- The tube that joins a 2 hp motor's two end shields and holds its stator.
- Datum: the fan end, and the axis.
- Shields: one at each end, spigots 162.96 mm in diameter and 5 mm long, end faces 202 mm apart.
- Stator: 162.58 mm over eight lands, 100 mm long, pushed in from the pump end; its rear face must stop at 62 mm. A 4 mm stud at 158 mm, opposite the conduit box, keys it. Peak torque 24 N m.
- Foot: a steel cradle of 84 mm radius to be welded beneath, from 30 to 180 mm.
- Conduit side: an 18 mm lead hole at 40 mm; weld nuts with 7 mm collars at 24 and 56 mm.
- Top: a lifting nut with a 12 mm shank at 31 mm. Bottom: 6 mm drains at 10 and 188 mm.
- Shields and stator must share one axis, or the 0.35 mm air gap closes on one side.
- 3,000 a year.

Everything turns on one common axis, and welding would spoil it. So I make the tube first and its accuracy last. S235 sheet, 4 mm thick, is cut, rolled to 168 mm outside to suit the cradle, seam welded and drilled. Only when foot and nuts are welded on are all the seats bored in one set-up.

The shield seats are 163 mm, which leaves a 2.5 mm wall and 0.04 mm of play. The rear one is 15 mm deep. From the pump end, 163 mm runs in for 50 mm, so the stator passes freely before its own seat of 162.5 mm begins. That seat ends 62 mm from the fan end, where the sheet stays as rolled at 160 mm: a 1.25 mm shoulder that stops the stator without any extra part.

The stator is 0.08 mm larger than its seat. If the shell took all of that, its hoop stress would be 0.08 / 162.5 x 210,000 = 103 MPa, below half the steel's yield.

The part in CadQuery (millimetres):

```python
"""Shell. Its origin is the fan end. It is bored for both shields and the stator; what is left as rolled is the stator's stop."""

import math
import cadquery as cq

SHELL_FRONT_X, SHELL_REAR_X = -150, -352
MOTOR_D, SHELL_SHEET, SHELL_WALL = 168, 4, 2.5  # the shell as rolled, and where it is bored for the shields
STATOR_SEAT_D, STATOR_SEAT_X, REAR_BORE_DEEP = 162.5, -200, 15  # the stator's seat begins there, and ends in a shoulder
STUD_X = -194
STUD_D = 4
CAP_X = -321
CAP_HOLE = 12
BOX_NUT = (5, 9, 4, 7, 0.7)  # weld nut DIN 929: thread, across flats, height, the collar's diameter and height
BOX_NUT_HOLE = BOX_NUT[3]
WEEP_XS = (SHELL_REAR_X + 10, SHELL_FRONT_X - 14)
WEEP_HOLE = 6
MOTOR_R = MOTOR_D / 2
SHELL_BORE_R, SHELL_ROLLED_R = MOTOR_R - SHELL_WALL, MOTOR_R - SHELL_SHEET
CORE_X = -290
LEAD_X = -312
LEAD_HOLE = 18
BOX_SCREW_PITCH = 32


def polar(radius, angle):
    return radius * math.cos(math.radians(angle)), radius * math.sin(math.radians(angle))


def radial(angle, radius, z):
    """A plane that faces outward from the axis; its X lies along the axis."""
    return cq.Plane(origin=(*polar(radius, angle), z), xDir=(0, 0, 1), normal=(*polar(1, angle), 0))


def drill(angle, x, diameter, points=((0, 0),)):
    """Cutters for holes through the wall, around a point on the outside."""
    plane = radial(angle, MOTOR_R, x - SHELL_REAR_X)
    return cq.Workplane(plane).pushPoints(points).circle(diameter / 2).extrude(-6)


length, stop, seat = (x - SHELL_REAR_X for x in (SHELL_FRONT_X, CORE_X, STATOR_SEAT_X))
shell = (
    cq.Workplane("XY")
    .circle(MOTOR_R)
    .circle(SHELL_ROLLED_R)
    .extrude(length)
    .cut(cq.Workplane("XY").circle(SHELL_BORE_R).extrude(REAR_BORE_DEEP))
    .cut(cq.Workplane("XY").workplane(offset=stop).circle(STATOR_SEAT_D / 2).extrude(length - stop))
    .cut(cq.Workplane("XY").workplane(offset=seat).circle(SHELL_BORE_R).extrude(length - seat))
    .cut(drill(0, STUD_X, STUD_D))
    .cut(drill(180, LEAD_X, LEAD_HOLE))
    .cut(drill(180, LEAD_X, BOX_NUT_HOLE, [(-BOX_SCREW_PITCH / 2, 0), (BOX_SCREW_PITCH / 2, 0)]))
    .cut(drill(90, CAP_X, CAP_HOLE))
)
for x in WEEP_XS:
    shell = shell.cut(drill(270, x, WEEP_HOLE))

result = shell
```
